- Last gear of a toy robot's foot drive. It turns the road wheel's axle.
- The axle is 2 mm steel wire. A knurl, 2.15 mm over its ridges, runs from 1.2 to 4.4 mm from the gear case's parting.
- Driven by a 10-tooth pinion, module 0.5, 20°, shifted +0.3. The distance between axes is still open.
- The case's floor lies 6.8 mm below the axle. Thrust faces stand at 0.78 and 4.82 mm from the parting.
- The wheel of the neighbouring gear passes alongside, up to 0.6 mm from the parting.
- Reduction: at least 2.2, and as much as the room allows.
- 165 rpm in both directions; up to 98 mN m at stall. It must not slip on the axle.
- Greased, indoors. 200,000 pieces a year.

Room under the axle sets the tooth count. With 24 teeth, shifted −0.3 to match the pinion, the tips reach 6.35 mm and clear the floor by about 0.45 mm. With 25 only 0.2 mm would be left for play and moulding errors, and with 26 they would reach 6.85 mm and touch. So the stage is 2.4:1, on 8.5 mm between axes.

The gear fills the space between the thrust faces: 3.8 mm wide, with 0.24 mm of end play. It clears the neighbouring wheel by 0.3 mm, and still by 0.06 mm when the end play of both gears is against it. At stall the teeth carry 98 / 6 = 16 N. With sharp corners they would be only 0.69 mm thick at the root, so the form factor would be near 0.15 and the stress about 56 MPa, before any notch effect. That is too close to acetal's yield of about 65 MPa. So each root corner has a 0.2 mm fillet, which ends where the pinion's tips pass; with it the form factor is about 0.2 and the stress about 42 MPa.

Moulded acetal suits this: when greased it slides well against an acetal pinion, and it takes a press fit without cracking easily. The bore is 1.96 mm, a light press on the plain wire, and the knurl cuts into it to carry the torque. It needs no hub, key or flat, so the gear is a plain toothed disc that drops from a simple mould.

CAD program (CadQuery, mm):

```python
"""Output gear."""

import math
import cadquery as cq

MODULE, SHIFT, BACKLASH = 0.5, 0.3, 0.06
OUTPUT_TEETH = 24
ROOT_FILLET = 0.2  # ends where the pinion's tips pass
GEAR_PIN = 2
OUTPUT_SPAN = (0.9, 4.7)


def slope(degrees):
    return math.tan(math.radians(degrees))


def polar(radius, degrees):
    return radius * math.cos(math.radians(degrees)), radius * math.sin(math.radians(degrees))


def toothed(teeth, shift, z0, z1):
    """Involute teeth of 20 degrees, the first on +x."""
    pitch = MODULE * teeth / 2
    base = pitch * math.cos(math.radians(20))
    root = pitch - MODULE * (1.25 - shift)
    tip = pitch + MODULE * (1 + shift - 0.15 * (shift > 0))

    def involute(r):
        a = math.acos(min(base / r, 1))
        return math.degrees(math.tan(a) - a)

    def half(r):
        thickness = MODULE * (math.pi / 2 + 2 * shift * slope(20)) - BACKLASH
        return math.degrees(thickness / (2 * pitch)) + involute(pitch) - involute(r)

    low = max(base, root + 0.1)
    middle = (low + tip) / 2
    outline = cq.Workplane("XY", origin=(0, 0, z0)).moveTo(*polar(root, -half(low)))
    for k in range(teeth):
        turn = 360 * k / teeth
        if k:
            outline = outline.lineTo(*polar(root, turn - half(low)))
        outline = (
            outline.lineTo(*polar(low, turn - half(low)))
            .threePointArc(polar(middle, turn - half(middle)), polar(tip, turn - half(tip)))
            .lineTo(*polar(tip, turn + half(tip)))
            .threePointArc(polar(middle, turn + half(middle)), polar(low, turn + half(low)))
            .lineTo(*polar(root, turn + half(low)))
        )
    return outline.close().extrude(z1 - z0)


def make_output_gear():
    gear = toothed(OUTPUT_TEETH, -SHIFT, *OUTPUT_SPAN)
    gear = (
        gear.edges("|Z")
        .sort(lambda e: math.hypot(e.Center().x, e.Center().y))[: 2 * OUTPUT_TEETH]  # the two innermost edges of each tooth
        .fillet(ROOT_FILLET)
    )
    return gear.faces(">Z").workplane(origin=(0, 0, 0)).hole(GEAR_PIN - 0.04)


result = make_output_gear()
```
